- Seals a plastic cover on the flat side of a robot's forearm against dust and oil mist. Fitters take the cover off for service and put it back.
- Datum: the bend axis of the wrist; y along the forearm, z across; mm.
- Outline of side and cover: radius 42 about the datum, then straight flanks to corners of radius 27 centred at y 245, z ±21, and a slightly bowed end at y 274.
- The cover's rim is 2.5 wide. Collars on the cover, 6.4 across, stop it 1 mm above the side.
- Collars at y 28, z ±36; y 136, z ±38; y 250, z ±38.
- A round flange of radius 37 about the datum stands inside the outline.
- Two sides per arm: 300 a year.

The cover's collars fix the gap at 1 mm, so the seal has to be soft enough for plastic to squeeze it there. I use closed-cell nitrile foam, 1.5 mm thick, since EPDM would swell in the oil mist. It is pressed by a third, and it springs back when the cover comes off. A knife plotter needs no tool for 300 a year. I don't have it cut by laser, because nitrile foam often holds PVC, which then gives off hydrogen chloride.

The band runs from 0.3 to 4.5 mm inside the outline. The outer step keeps the foam from showing past the paint. The inner edge passes the wrist axis at radius 37.5, which clears the flange there by 0.5 mm, and the band still covers all but the outer 0.3 mm of the cover's rim.

Round each collar the band widens to an eye of 6.25 mm radius with a 7 mm hole. The foam thus goes round the screw on the inside, and the collars hold the gasket in place while the cover is fitted.

CAD program (CadQuery, mm):

```python
"""Forearm gasket, flat on z = 0. The origin is on the wrist's bend axis; x here is the brief's y, along the forearm, and y here is its z, across."""

import math
import cadquery as cq

HEAD = {2: (3.8, 1.5), 3: (5.5, 2.5), 4: (7, 3), 5: (8.5, 4), 6: (10, 5)}  # ISO 4762: across the head, and its key
GASKET_SHEET = 1.5
COLLAR = {3: 6.4, 4: 8.4}
EAR_R, CHEEK_END, CHEEK_HALF, CHEEK_CORNER = 42, 274, 48, 27
CHEEK_SCREWS = [(y, side * z) for side in (-1, 1) for y, z in ((28, 36), (136, 38), (250, 38))]


def polar(radius, degrees):
    return radius * math.cos(math.radians(degrees)), radius * math.sin(math.radians(degrees))


def cheek_outline(by=0.0):
    """The outline of the forearm's flat side, moved inward by a distance: round about the wrist's bend axis, with a bowed end toward the elbow."""
    y, z = CHEEK_END - CHEEK_CORNER - 2, CHEEK_HALF - CHEEK_CORNER
    flank = 90 + math.degrees(math.atan2(z, y) + math.asin((CHEEK_CORNER - EAR_R) / math.hypot(y, z)))
    bow = (z * z + 4) / 4  # how far the centre of the bowed end lies from the corners'
    end = math.degrees(math.asin(z / bow))

    def on(cy, cz, r, angle, side):
        dy, dz = polar(r - by, angle)
        return cy + dy, side * (cz + dz)

    def ear(angle, side=1):
        return on(0, 0, EAR_R, angle, side)

    def corner(angle, side=1):
        return on(y, z, CHEEK_CORNER, angle, side)

    return (
        cq.Workplane("XY")
        .moveTo(*ear(flank))
        .threePointArc(ear(180), ear(flank, -1))
        .lineTo(*corner(flank, -1))
        .threePointArc(corner(50, -1), corner(end, -1))
        .threePointArc((CHEEK_END - by, 0), corner(end))
        .threePointArc(corner(50), corner(flank))
        .close()
    )


def gasket_of(outer, inner, points, m):
    """A flat gasket between two outlines, with an eye round each of the cover's collars."""
    eye = HEAD[m][0] / 2 + 3.5
    eyes = cq.Workplane("XY").pushPoints(points).circle(eye).extrude(GASKET_SHEET)
    holes = cq.Workplane("XY").pushPoints(points).circle(COLLAR[m] / 2 + 0.3).extrude(GASKET_SHEET)
    opening = inner.extrude(GASKET_SHEET).cut(eyes)
    return outer.extrude(GASKET_SHEET).cut(opening).cut(holes)


result = gasket_of(cheek_outline(0.3), cheek_outline(4.5), CHEEK_SCREWS, 3)
```
